A hand-pulled lever locks the brace of a folding truck, and a spring must always return it to its shut position. The lever is pulled about 200 mm from its pin. Positions are from the pin's axis, with the lever shut.

- The spring sits round a 12 mm pin, in a gap 24 mm wide.
- One end pushes on the lever's back wall, whose face is 22 mm behind the pin. The other pushes on a fixed wall, whose face is 16 mm ahead. Both faces reach at least 18 mm below the pin.
- Closing moment: at least 1.2 N m when shut, and no more than 3 N m when opened by 18°.
- It gets wet and cannot be reached for greasing.
- 20,000 a year.

A torsion spring fits round the pin and needs no hooks: its two straight legs simply bear on the facing walls, 16 mm below the pin. Stainless 301 wire needs no plating, which would wear off between the coils.

The wire is 3 mm, coiled to a mean diameter of 17 mm, so it clears the pin by 1 mm all round. About 5.4 turns take up 19.6 mm of the 24 mm gap, with 0.1 mm between the coils so that they do not rub.

The rate is 185,000 × 3⁴ / (64 × 17 × 5.4) = 2,550 N mm per radian, about 45 N mm per degree. Wound 38° short of its seat, it gives 1.7 N m shut and 2.5 N m open, or some 12 N at the hand. One turn fewer would pass 3 N m. The wire's bending stress when open is about 940 MPa, which spring-hard wire bears.

CAD program (FreeCAD, mm):

```python
"""Catch spring, drawn as fitted with the lever shut: one leg on the lever's back wall and one on the fixed wall.
Free, as it is to be made, its legs stand 38 degrees further apart."""

import math
import FreeCAD as App
import Part
from FreeCAD import Vector

PLATE = 3
RAIL_DEEP = 36
CROSS_DEEP = 30
RAIL_MID = RAIL_DEEP / 2
CROSS_BACK = RAIL_MID + CROSS_DEEP / 2
SPRING_TURNS = 5
HEAD_ROD_AT = (55, 557)
CATCH_AT = (HEAD_ROD_AT[0] - 3, 519)
CATCH_SPRING_WIRE = 3
CATCH_SPRING_R = 8.5
CATCH_SPRING_LEG = -16
CATCH_T = 2
CATCH_BACK = 24


def bearing(a, b):
    return math.degrees(math.atan2(b[1] - a[1], b[0] - a[0]))


def spring_path(wire, radius, tips):
    """Leg, coils and leg of a torsion spring about the x axis, from one tip (y, z) to the other."""
    start, end = (bearing((0, 0), tip) + way * math.degrees(math.acos(radius / math.hypot(*tip))) for tip, way in zip(tips, (1, -1)))
    pitch = wire + 0.1
    height = pitch * (SPRING_TURNS + (end - start) % 360 / 360)
    coil_start, coil_end = (
        Vector(x, radius * math.cos(math.radians(angle)), radius * math.sin(math.radians(angle)))
        for x, angle in ((-height / 2, start), (height / 2, end))
    )
    axis = Vector(1, 0, 0)
    outward = Vector(0, coil_start.y, coil_start.z)
    coils = Part.makeHelix(pitch, height, radius)
    coils.Placement = App.Placement(Vector(-height / 2, 0, 0), App.Rotation(outward, axis.cross(outward), axis, "ZXY"))
    first = (Vector(-height / 2, *tips[0]), coil_start)
    last = (coil_end, Vector(height / 2, *tips[1]))
    return first, coils, last


MOUNT_BACK = CROSS_BACK - CATCH_AT[0]
CATCH_SPRING_TIPS = [(CATCH_BACK - CATCH_T - CATCH_SPRING_WIRE / 2, CATCH_SPRING_LEG), (MOUNT_BACK + PLATE + CATCH_SPRING_WIRE / 2, CATCH_SPRING_LEG)]
wire = CATCH_SPRING_WIRE
radius = CATCH_SPRING_R
tips = CATCH_SPRING_TIPS


def section(at, along):
    """The wire's round section at a point, square to a direction."""
    return Part.Wire(Part.makeCircle(wire / 2, at, along))


def straight(a, b):
    """A straight length of the wire."""
    return Part.makeCylinder(wire / 2, (b - a).Length, a, b - a)


first, coils, last = spring_path(wire, radius, tips)
coil = Part.Wire(coils.Edges).makePipeShell([section(first[1], first[1] - first[0])], True, True)

result = straight(*first).fuse(coil).fuse(straight(*last))
Part.show(result)
```
